This part turns the next link of a robot arm: it joins a gear's output to that link's neck. Heights start at the face that bears on the neck.

- Neck: pilot bore 140 mm, 10 deep; ten M6 threads on a 116 circle; a 6 mm dowel at radius 46, in line with one of the threads, 8 mm of it in each part. The screws come from the gear's side.
- A fixed case stands 1 mm behind the flange, from 14 mm up. Its seal runs on 95 mm, from 14 to 22.
- Bearing inner ring: bore 80, width 16 less up to 0.075, from 22 to 38. A hub on the gear's side takes its rear half and meets this part at 30.
- Eight M10 screws on a 50 circle pull that hub on, and reach 16.5 mm past 30.
- A cable tube, 25 mm outside, is bonded in the middle.

Peak torque is 802 N m and tilting moment 430 N m. The neck joint is sealed to IP54. Make 400 a year.

Torque passes through two screwed faces, so I size those first. Eight M10 at 85 N m hold 8 x 42.5 kN x 0.15 x 0.025 m = 1,275 N m by friction. Ten M6 at 10 N m hold about 725, and the dowel takes the rest of the 802 peak.

The flange is turned from 7075-T6, whose threads must bear that M10 preload. Its spigot is 139.88 mm with an O-ring groove, and 13 mm thick: 7 mm under the M6 heads and 6 to sink them, since the case stands only 1 mm away.

The bearing's seat is 7.94 mm long, and its shoulder must be held to ±0.015 mm from the face at 30. With an equal seat in the hub, held as closely, the ring is always a little wider than its room and gets clamped, even at its lower limit of width: 15.925 mm against 15.91 at most.

The front is hollowed 10 mm deep, 76 mm wide at the mouth and 66 at the floor. The M10 threads run through into this hollow, so they need no blind ends.

The land for the case's seal is nickel-plated: bare 7075-T6 has about 150 HB, and a rotary seal's lip needs 45 HRC, about 420 HB, or it wears a groove. The land is turned to 94.94 mm, plated 0.03 mm thick with chemical nickel and polished to Ra 0.4, at 95 mm when finished. The nickel has about 500 HV as plated, or 49 HRC, and isn't baked harder, since that heat would soften the 7075-T6. The other faces are masked, so the bearing's seat and shoulder keep their size.

The part in CadQuery (millimetres):

```python
"""Medium output flange."""

import math
import cadquery as cq

SEAM = 1  # running gap at each nose
LEAD_IN = 0.5
CAST_PLAY = 0.12  # the spigot's diameter is this much under the neck's pilot bore
O_GROOVE = dict(depth=1.5, width=2.8, land=1.5)  # squeezes an O-ring of 2 mm cord by a quarter
CLEARANCE = 6.6
COUNTERBORE = 11
pilot = 140  # neck joint: pilot, its depth, screws, dowel
pilot_depth = 10
neck_pcd = 116
neck_m = 6
dowel = (6, 16)
dowel_r = 46
flange_web = 7  # output flange: under the neck screws' heads; mouth, floor and depth of its hollow
flange_hollow = (76, 66, 10)
race = (80, 120, 16)  # crossed roller bearing with a split outer ring: bore, outside, width
seal = (95, 110, 8)  # nose seal: bore, outside, width
out_pcd = 50
out_screw = (10, 40)
tube_seat = 25
NECK_SCREWS, NECK_START = 10, 18
OUT_SCREWS = 8
RACE_PLAY = 0.02
RACE_UNDER = 0.04  # an inner ring is up to 0.075 under its width
RACE_NIP = 0.04

reach_out = pilot_depth + SEAM  # output flange's face to the nose
flange = flange_web + neck_m
nut_start = flange + SEAM - reach_out
race_start = nut_start + seal[2]
race_middle = race_start + race[2] / 2
race_seat = (race[2] - RACE_UNDER) / 2 - RACE_NIP  # length of each half of the inner ring's seat


def chamfered(corners):
    """The points of an outline of (diameter, z) or (diameter, z, chamfer), as (radius, z)."""
    points = []
    for k, (d, z, *size) in enumerate(corners):
        if not size:
            points.append((d / 2, z))
            continue
        for d2, z2, *_ in (corners[k - 1], corners[(k + 1) % len(corners)]):
            share = size[0] / math.hypot((d2 - d) / 2, z2 - z)
            points.append((d / 2 + (d2 - d) / 2 * share, z + (z2 - z) * share))
    return points


def revolved(corners):
    return cq.Workplane("XZ").polyline(chamfered(corners)).close().revolve(360, (0, 0), (0, 1))


# Spigot for the neck, the nose seal's land, and half of the inner ring's seat
mouth, floor, deep = flange_hollow
seat = race[0] - RACE_PLAY
spigot = pilot - CAST_PLAY
top = reach_out + race_middle
shoulder = top - race_seat
body = revolved([  # the seal's land is drawn as finished, with its 0.03 mm of nickel
    (mouth, 0), (spigot, 0, LEAD_IN), (spigot, flange, LEAD_IN), (seal[0], flange), (seal[0], shoulder, 1),
    (seat, shoulder), (seat, top, LEAD_IN), (tube_seat, top, 0.3), (tube_seat, deep, LEAD_IN), (floor, deep),
])

# The spigot side of a neck joint: the O-ring's groove, ten holes that are sunk from the top down to the web, and the dowel's hole
bottom = pilot - 2 * O_GROOVE["depth"]
start, end = O_GROOVE["land"], O_GROOVE["land"] + O_GROOVE["width"]
groove = revolved([(bottom, start), (pilot, start), (pilot, end), (bottom, end)])

result = (
    body.cut(groove)
    .copyWorkplane(cq.Workplane("XY", origin=(0, 0, flange)))
    .polarArray(neck_pcd / 2, NECK_START, 360, NECK_SCREWS)
    .cboreHole(CLEARANCE, COUNTERBORE, flange - flange_web)
    .copyWorkplane(cq.Workplane("XY"))
    .pushPoints([(0, dowel_r)])
    .circle(dowel[0] / 2)
    .cutBlind(dowel[1] / 2 + 0.5)
    .copyWorkplane(cq.Workplane("XY", origin=(0, 0, top)))
    .polarArray(out_pcd / 2, 0, 360, OUT_SCREWS)
    .hole(out_screw[0], top - deep)
)
```
